We need the white upper cover of a robotic lawn mower. It stays in sun and rain for years, and the maker cannot paint.

All sizes are in mm from the ground under the rear axle, +y to the tail. Six screw bosses carry it: (±88, 78) and (±92, -190) at height 228, and (±92, -352) at height 176. Beneath it stands a housing 216 wide and 228 high, with a narrower tower, 104 wide, up to 243 between y -288 and -32. A dark deck with a 2.6 wall lies on top from y -374 to 118, about 202 wide at the tail and 254 at the nose, and should end flush.

The wheels' lugs turn at radius 110.5 about a point 110.5 high. A floating bumper passes below with its top at 128. The tail cover ends at 163. The largest press closes with 650 t. Yearly need: 100,000.

Sun and the missing paint shop settle the material: ASA, coloured through, moulded with a 3 mm wall.

The deck hides the middle, so I leave a window of 149 x 462 mm there. It lets the tower through and takes the projected area from about 0.19 to 0.12 m². At 40 MPa the press then needs about 500 t instead of 775. A step round the window takes the deck, with 0.5 mm of gap at its edge. The deck lies flush from the nose to about y -250. Behind that the shell's edges rise beside it as fins, up to about 7 mm above the deck, and at the tail it ends flush with the tail panel.

The sides lean about 16° ahead of the wheels, but only about 2° at the tail and in the 8 mm band along the lower edge. That is still enough to free them from the mould. The wheel arches have a radius of 126 mm, 15.5 mm outside the lugs, so that grass can pass. The lower edge at 130.5 clears the moving bumper by 2.5 mm.

The six screws sit in deep wells with 2.5 mm floors. Those wells reach down to the bosses, so the visible skin needs no separate brackets.

CAD program (build123d, mm):

```python
"""Shell."""

import math
from bisect import bisect
from functools import cache
from build123d import *

WALL = 3.0  # large mouldings
DRAFT = math.tan(math.radians(1))
RIB_DRAFT = math.tan(math.radians(0.6))
SIDES = (1, -1)  # left, right
SEAM_Z, TAIL_SEAM_Z, FIN_Z = 130.5, 163.5, 254.5
AXLE_Z, ARCH_R = 110.5, 126
CROWN = 0.00077  # the bonnet's sections fall back by CROWN * x * x
SHELL_PLAN = [(116, 170, 0.03), (117, 135, 0.035), (120, 95, 0.05), (129, 50, 0.1), (148, 0, 0.2), (171, -50, 0.28), (184.5, -100, 0.29), (187.5, -150, 0.29),
              (187.5, -200, 0.29), (187.5, -250, 0.29), (187.5, -295, 0.29), (187.5, -325, 0.29), (186, -348, 0.28), (178.5, -372, 0.27), (165.5, -393.5, 0.27),
              (148.5, -409.5, 0.27), (126, -419, 0.27), (90, -425.5, 0.27), (45, -429.5, 0.27), (0, -431, 0.27)]  # x and y at the seam, lean
BONNET = [(60, FIN_Z), (0, 254.3), (-66, 253.5), (-120, 252.3), (-161, 250.3), (-200, 246.3), (-238, 240), (-277, 231), (-316, 219.5), (-345, 208),
          (-375, 191.5), (-399, 174.5), (-414, 159.5), (-427, 143.5), (-441, 122)]  # y, z on the centre line
FIN_END = [(155, 100), (145, 252, 10), (80, 282)]  # the fins' rear edge and its rounded tip
FACET = [(175, 119, 254.5, 0.6), (100, 116, 254.5, 0.5), (30, 116, 254.3, 0.33), (-45, 118, 253.7, 0.26), (-110, 120, 252.3, 0.38), (-190, 123.5, 246, 0.58),
         (-245, 128, 235.5, 0.78), (-295, 132, 222, 1.03), (-345, 137, 200, 1.2), (-383, 142, 170, 1.0), (-410, 146, 140, 0.8), (-445, 151, 92, 0.7)]  # y, the ridge's x and z, slope
ARCH_X, ARCH_SWEEP = 163, 0.17  # the arch's edge at the axle; it draws in toward the tail
ARCH_BEVEL = 7.5
BAND_HIGH, BAND_LEAN = 8, 0.03  # the nearly upright band along the seam
FLARE = [(128, 0.08, 143, 137), (107, 0, 172, 143)]  # x, sweep, half length and height of the blend behind the bevel
EAR = [(119, 153), (144, TAIL_SEAM_Z)]
TAIL = [(TAIL_SEAM_Z, 147), (245, 118)]  # z and y of the tail panel's middle
TAIL_HALF, TAIL_BOW = 94, (3, 12)
CREASES = [(116, 100, FIN_Z), (116, 145, 200), (160, -215, 216), (154, 0, 241)]  # rounded inside: the fin's top and end, the flank's edge, the arch's bevel
ARCH_ROOT = (123, 0, 248)  # where the arch blends into the flank, over the axle
DECK_WALL, DECK_GAP = 2.6, 0.5
TROUGH_R = 0.8  # both corners of the shell's step round the deck: more would touch the deck's edge
DECK_PLAN = [(100.5, 175), (101, 135), (102, 95), (105, 40), (109.5, -22), (114, -100), (117.5, -170), (120.5, -235), (124, -290), (127, -326), (127.5, -344),
             (125.5, -355), (118, -363), (103, -367.5), (78, -371), (40, -373.3), (0, -374)]
SHOULDER = [(180, 238), (135, 243), (115, 246.5), (90, 248), (0, 248), (-100, 247.3), (-161, 245.5), (-200, 243), (-238, 238.5), (-277, 231), (-316, 219.7),
            (-345, 208.3), (-375, 191.8), (-400, 173)]
BIG_CLEAR = 4.4
LID_Z = 176
HOUSE_Z = 228
SHELL_SCREWS = [(88, 78, HOUSE_Z), (92, -190, HOUSE_Z), (92, -352, LID_Z)]
SHELL_WINDOW = (-74.5, 74.5, -366, 96)


def along(rows, at):
    """The values of a table at a place between its rows, on a curve that never overshoots them."""
    rows = sorted(rows)
    k = min(max(bisect([r[0] for r in rows], at) - 1, 0), len(rows) - 2)
    rate = lambda i, c: (rows[i + 1][c] - rows[i][c]) / (rows[i + 1][0] - rows[i][0])

    def slope(i, c):
        p, q = rate(max(i - 1, 0), c), rate(min(i, len(rows) - 2), c)
        return 2 * p * q / (p + q) if p * q > 0 else 0
    h = rows[k + 1][0] - rows[k][0]
    t = (at - rows[k][0]) / h
    out = [(1 + 2 * t) * (1 - t) ** 2 * rows[k][c] + t * (1 - t) ** 2 * h * slope(k, c) + t * t * (3 - 2 * t) * rows[k + 1][c] + t * t * (t - 1) * h * slope(k + 1, c) for c in range(1, len(rows[0]))]
    return out if len(out) > 1 else out[0]


def steps(first, last, count):
    return [first + (last - first) * k / (count - 1) for k in range(count)]


def both(points):
    """Each point, and its twin on the other side."""
    return [(s * p[0], *p[1:]) for p in points for s in (SIDES if p[0] else (1,))]


def mirrored(half):
    """A half outline on the +x side, and the way back on the other side."""
    return [*half, *((-p[0], *p[1:]) for p in half[::-1] if p[0])]


def shifted(points, by):
    """An open run of points, moved to its left by one distance or by one for each."""
    out = []
    for k, p in enumerate(points):
        ways = [(Vector(b[:2]) - Vector(a[:2])) for a, b in ((points[max(k - 1, 0)], p), (p, points[min(k + 1, len(points) - 1)])) if a is not b]
        way = sum((w / w.length ** 2 for w in ways), Vector()).normalized()
        d = by[k] if isinstance(by, list) else by
        out.append((p[0] - way.Y * d, p[1] + way.X * d))
    return out


def curve(points, like=None):
    """A spline; all that are lofted together are spaced like the same run of points."""
    like = like or points
    marks = [0.0]
    for a, b in zip(like, like[1:]):
        marks.append(marks[-1] + math.dist(a[:2], b[:2]))
    return Edge.make_spline([Vector(p) for p in points], parameters=[m / marks[-1] for m in marks])


def closed(edge, *corners):
    """A curve, closed by straight lines through some corners."""
    path = [edge @ 1, *map(Vector, corners), edge @ 0]
    return Wire([edge, *(Edge.make_line(a, b) for a, b in zip(path, path[1:]))])


def outline(corners, grow=0.0, z=0.0):
    """A closed outline through corners (x, y, radius), grown outward."""
    points = [Vector(c[0], c[1], z) for c in corners]
    sense = math.copysign(1, sum(a.X * b.Y - b.X * a.Y for a, b in zip(points, points[1:] + points[:1])))
    runs = []
    for k, (p, corner) in enumerate(zip(points, corners)):
        u, v = (p - points[k - 1]).normalized(), (points[(k + 1) % len(points)] - p).normalized()
        turn = math.atan2(u.cross(v).Z, u.dot(v))
        out = (Vector(u.Y, -u.X) + Vector(v.Y, -v.X)).normalized() * sense
        p = p + out * (grow / math.cos(turn / 2))
        if len(corner) < 3 or not corner[2]:
            runs.append([p])
            continue
        r = max(corner[2] + grow * math.copysign(1, turn * sense), 0.3)
        reach = r * abs(math.tan(turn / 2))
        runs.append([p - u * reach, p + (v - u).normalized() * r * (1 / math.cos(turn / 2) - 1), p + v * reach])
    edges = []
    for run, following in zip(runs, runs[1:] + runs[:1]):
        edges += [Edge.make_three_point_arc(*run)] if len(run) > 1 else []
        edges += [Edge.make_line(run[-1], following[0])] if (run[-1] - following[0]).length > 1e-6 else []
    return Wire(edges)


def rect(x0, x1, y0, y1, r=0):
    return [(x0, y0, r), (x1, y0, r), (x1, y1, r), (x0, y1, r)]


def prism(corners, z0, z1, draft=0.0, grow=0.0):
    """An outline at z0, drawn to z1; with draft it narrows on the way."""
    if not draft:
        return Solid.extrude(Face(outline(corners, grow, z0)), (0, 0, z1 - z0))
    return Solid.make_loft([outline(corners, grow, z0), outline(corners, grow - draft * abs(z1 - z0), z1)], ruled=True)


def block(x0, x1, y0, y1, z0, z1):
    return Solid.make_box(abs(x1 - x0), abs(y1 - y0), abs(z1 - z0), Plane((min(x0, x1), min(y0, y1), min(z0, z1))))


def across(corners, x0, x1, grow=0.0, draft=0.0):
    """A side outline (y, z), drawn across the mower."""
    return prism(corners, x0, x1, draft, grow).transform_shape(Plane.YZ.reverse_transform)


def pin(at, way, d, length, draft=0.0):
    """A round post or hole, d across where it starts; with draft it narrows on the way."""
    plane = Plane(at, z_dir=way)
    return Solid.make_cone(d / 2, d / 2 - draft * length, length, plane) if draft else Solid.make_cylinder(d / 2, length, plane)


def post(at, d, z0, z1, draft=RIB_DRAFT):
    return pin((at[0], at[1], z0), (0, 0, math.copysign(1, z1 - z0)), d, abs(z1 - z0), draft)


def twins(*shapes):
    return [s for shape in shapes for s in (shape, shape.mirror(Plane.YZ))]


def cut(*shapes):
    add(list(shapes), mode=Mode.SUBTRACT)


def keep(shape):
    add(shape, mode=Mode.INTERSECT)


def crowned(profile, inset, *corners):
    """A side profile (y, z), sunk by inset and lofted across the mower with the bonnet's crown."""
    line = shifted(profile, inset)
    return Solid.make_loft([closed(curve([(x, y + CROWN * x * x, z) for y, z in line], profile), *((x, y, z) for y, z in corners)) for x in (-200, 0, 200)])


def plan_section(rows, inset, z):
    """The outline at height z of a wall whose rows are x, y and lean at the seam."""
    rows = mirrored(rows)
    line = shifted(rows, [-inset * math.hypot(1, r[2]) - r[2] * (z - SEAM_Z) for r in rows])
    return closed(curve([(x, y, z) for x, y in line], rows))


def deck_prism(grow):
    """The deck's outline as an upright body that opens upward."""
    rows = [(x, y, -0.025) for x, y in DECK_PLAN]
    return Solid.make_loft([plan_section(rows, 0.025 * (235 - SEAM_Z) - grow, z) for z in (110, 270)], ruled=True)


def tail_body(inset):
    """All that lies ahead of the leaning tail panel, which is bowed and meets the fins by two chamfers."""
    sections = []
    for z in (105, 275):
        t = (z - TAIL[0][0]) / (TAIL[1][0] - TAIL[0][0])
        y, bow = TAIL[0][1] + t * (TAIL[1][1] - TAIL[0][1]) - 1.06 * inset, max(TAIL_BOW[0] + t * (TAIL_BOW[1] - TAIL_BOW[0]), 0.5)
        half = TAIL_HALF + 0.4 * inset
        panel = Edge.make_spline([Vector(x, y - bow * (x / half) ** 2, z) for x in steps(-half, half, 5)])
        sections.append(closed(panel, (half + 45, y - bow + 40, z), (half + 45, -420, z), (-half - 45, -420, z), (-half - 45, y - bow + 40, z)))
    return Solid.make_loft(sections, ruled=True)


def arch_ring(x, sweep, half, high):
    """Half an ellipse over the axle, in a plane that draws in toward the tail."""
    points = [Vector(x - sweep * half * math.cos(a), half * math.cos(a), AXLE_Z + high * math.sin(a)) for a in steps(0, math.pi, 11)]
    return closed(Edge.make_spline(points, parameters=steps(0, 1, 11)))


FLANKS = mirrored([(max(r[0] for r in SHELL_PLAN), y, 0.29) if y > -150 else (x, y, lean) for x, y, lean in SHELL_PLAN])
BAND_PLAN = [(*at, BAND_LEAN) for at in shifted(FLANKS, [BAND_HIGH * (BAND_LEAN - r[2]) for r in FLANKS])[:len(SHELL_PLAN)]]


@cache
def hull(inset=0.0):
    """The shell's outer body, or the room that far inside it."""
    facet = []
    for y in steps(FACET[0][0], FACET[-1][0], 26):
        x, z, slope = along(FACET, y)
        fall = (along(FACET, y + 1)[1] - along(FACET, y - 1)[1]) / 2
        z -= inset * math.sqrt(1 + slope ** 2 + fall ** 2)
        facet.append(Wire.make_polygon(mirrored([(210, y, -40), (210, y, z - slope * (210 - x)), (70, y, z + slope * (x - 70))])))
    bevel = [(ARCH_X + 6 - 0.7 * inset, ARCH_SWEEP, *[ARCH_R - 6.4 - 0.7 * inset] * 2), (ARCH_X - ARCH_BEVEL - 0.45 * inset, ARCH_SWEEP, *[ARCH_R + 8 - inset] * 2)]
    blend = [bevel[1], *((x - 0.5 * inset, sweep, half - 1.2 * inset, high - inset) for x, sweep, half, high in FLARE)]
    with BuildPart() as flare:
        add(Solid.make_loft([arch_ring(*r) for r in bevel], ruled=True))
        add(Solid.make_loft([arch_ring(*r) for r in blend]))
    with BuildPart() as trough:
        add(Pos(0, inset / 3) * deck_prism(inset))  # the step's wall is thinner at the nose, where its fillets would make a lump
        cut(crowned(SHOULDER, DECK_WALL + DECK_GAP + inset, (-400, 90), (215, 90)) & tail_body(inset))
    with BuildPart() as roof:
        add(crowned([(200, FIN_Z), (130, FIN_Z), *BONNET], inset, (-400, 119 - inset), (240, 119 - inset)))
        cut(trough.part)
        *_, foot, rim = roof.edges().sort_by(SortBy.LENGTH)
        fillet(rim if inset else foot, TROUGH_R)
        if inset:
            fillet(roof.edges().filter_by_position(Axis.Z, TAIL[1][0] - 10, TAIL[1][0]).filter_by_position(Axis.Y, 100, TAIL[1][1]), WALL / 2)
    with BuildPart() as body:
        add(Solid.make_loft([plan_section(SHELL_PLAN, inset, z) for z in (120 - inset, 262)], ruled=True))
        keep(Solid.make_loft([plan_section(BAND_PLAN, inset, z) for z in (110, 270)], ruled=True))
        keep(Solid.make_loft(facet))
        add(twins(flare.part))
        keep(roof.part)
        keep(across([(-460, 100), *FIN_END, (-460, FIN_END[-1][1])], -220, 220, -inset))
        fillet([body.edges().sort_by_distance(at)[0] for at in both(CREASES if inset else [ARCH_ROOT])], WALL / 2)
    return body.part


def under_shell(lift=0.0):
    """All that lies below the shell's lower edge: the seam, the wheel arches and the ears behind them."""
    edge = [(-520, 80), (-520, SEAM_Z), (60, SEAM_Z), (60, EAR[0][1]), (*EAR[0], 6), EAR[1], (260, EAR[1][1]), (260, 80)]
    return across(edge, -260, 260, lift) + (pin((-260, 0, AXLE_Z), (1, 0, 0), 2 * (ARCH_R + lift), 520) & block(-270, 270, -200, 200, 100, 300))


with BuildPart() as room:
    add(hull(WALL))
    cut(*(post(at, 14, at[2], 256, -DRAFT) for at in both(SHELL_SCREWS)))  # screw wells
with BuildPart() as shell:
    add(hull())
    cut(room.part)
    cut(under_shell())
    cut(prism(rect(*SHELL_WINDOW, 8), 170, 260), *(post(at, 9.4, at[2] + 2.5, 258, -DRAFT) for at in both(SHELL_SCREWS)))  # window under the deck
    cut(*(post(at, BIG_CLEAR, at[2] - 1, at[2] + 3, 0) for at in both(SHELL_SCREWS)))

result = shell.part
```
